This part anchors the leg of a standing display figure to a steel floor plate, hidden as far as possible in a hollow shoe. Both feet use it: two in all.

From the floor plate's face under the ankle (y to the heel, z up):
- The shoe's roof has its underside at z 117. Inside, the shoe is 118 mm wide and ends at y 72. Outside, it is 124 mm wide and ends at y 75.
- A 20 mm leg tube comes down through x 0, y 0, z 120, its lower end 20° toward the heel. A 32 mm sleeve, 36 mm long, is welded on below the roof to hold it.
- Four 4.2 mm screws, at x ±25, y ±31, are driven upward into the leg's flange before the foot is bolted down.
- The plate has M8 threads at x ±75, y −21 and x ±26, y 100, used from above with 23 mm washers. The welded legs may miss them by 5 mm fore and aft.
- Ankle moment: 36 N m fore and aft.

The bolts must be reachable with the shoe on, while the leg is held 117 mm up inside it. A C of 4 mm S235 does both. Its sole runs out under the shoe as two side ears, 180 mm across, and a heel tongue to y 120. It is laser-cut, bent twice, and painted after the sleeve is welded on.

The washers at x ±75 clear the shoe's sides by 1.5 mm. The floor slots are 19 × 11 mm, which lets an M8 bolt sit 5.5 mm off either way along the foot.

The ankle screws go in from below, so the sole has four 14 mm holes for screw and driver under the 4.5 mm holes of the upper leg. The tube passes a 27 × 21.5 mm slot, because it leans.

The strip is 92 mm wide. At the front pair of ankle screws 83 mm remain: 36 N m on 221 mm³ is about 160 MPa, under the 235 MPa yield.

The model, in CadQuery:

```python
"""Foot bracket."""

import cadquery as cq

wall = 3
bracket_t = 4
bracket_r = 4
m4_clear = 4.5
leg_flange_holes = (50, 62)
leg_core_d = 20
bracket_w = 92
foot_h = 120
ankle_way_d = 14
foot_ears, foot_tongue_y = (180, 42, -21), 120  # the bracket's sole runs out under the foot: width, length and place of its ears
foot_bolts = [(s * x, y) for s in (-1, 1) for x, y in ((75, foot_ears[2]), (26, 100))]
floor_slot = (19, 11)

top = foot_h - wall
back = -56

# the bent strip, seen from the side
strip = (
    cq.Workplane("YZ")
    .polyline([
        (52, 0),
        (back, 0),
        (back, top),
        (42, top),
        (42, top - bracket_t),
        (back + bracket_t, top - bracket_t),
        (back + bracket_t, bracket_t),
        (52, bracket_t),
    ])
    .close()
    .extrude(bracket_w / 2, both=True)
)
strip = strip.edges("|X").edges(">>Y[1]").fillet(bracket_r)
strip = strip.edges("|X").edges("<Y").fillet(bracket_r + bracket_t)

# The ears and the tongue by which a foot is bolted down from above.
ears = (
    cq.Workplane("XY")
    .center(0, foot_ears[2])
    .rect(foot_ears[0], foot_ears[1])
    .extrude(bracket_t)
    .edges("|Z")
    .fillet(6)
)
tongue = (
    cq.Workplane("XY")
    .center(0, foot_tongue_y / 2)
    .rect(bracket_w, foot_tongue_y)
    .extrude(bracket_t)
    .edges("|Z")
    .fillet(6)
)

result = (
    strip.union(ears)
    .union(tongue)
    # slots along y
    .copyWorkplane(cq.Workplane("XY"))
    .pushPoints(foot_bolts)
    .slot2D(*floor_slot, 90)
    .cutBlind(bracket_t)
    # Where a leg meets its bracket: the way for the core, and the flange's screws.
    .copyWorkplane(cq.Workplane("XY", origin=(0, 0, foot_h)))
    .slot2D(27, leg_core_d + 1.5, 90)
    .cutBlind(-wall - bracket_t)
    .copyWorkplane(cq.Workplane("XY", origin=(0, 0, foot_h)))
    .rarray(*leg_flange_holes, 2, 2)
    .circle(m4_clear / 2)
    .cutBlind(-wall - bracket_t)
    # ways for the ankle's screws and their driver
    .copyWorkplane(cq.Workplane("XY"))
    .rarray(*leg_flange_holes, 2, 2)
    .circle(ankle_way_d / 2)
    .cutBlind(10)
)
```
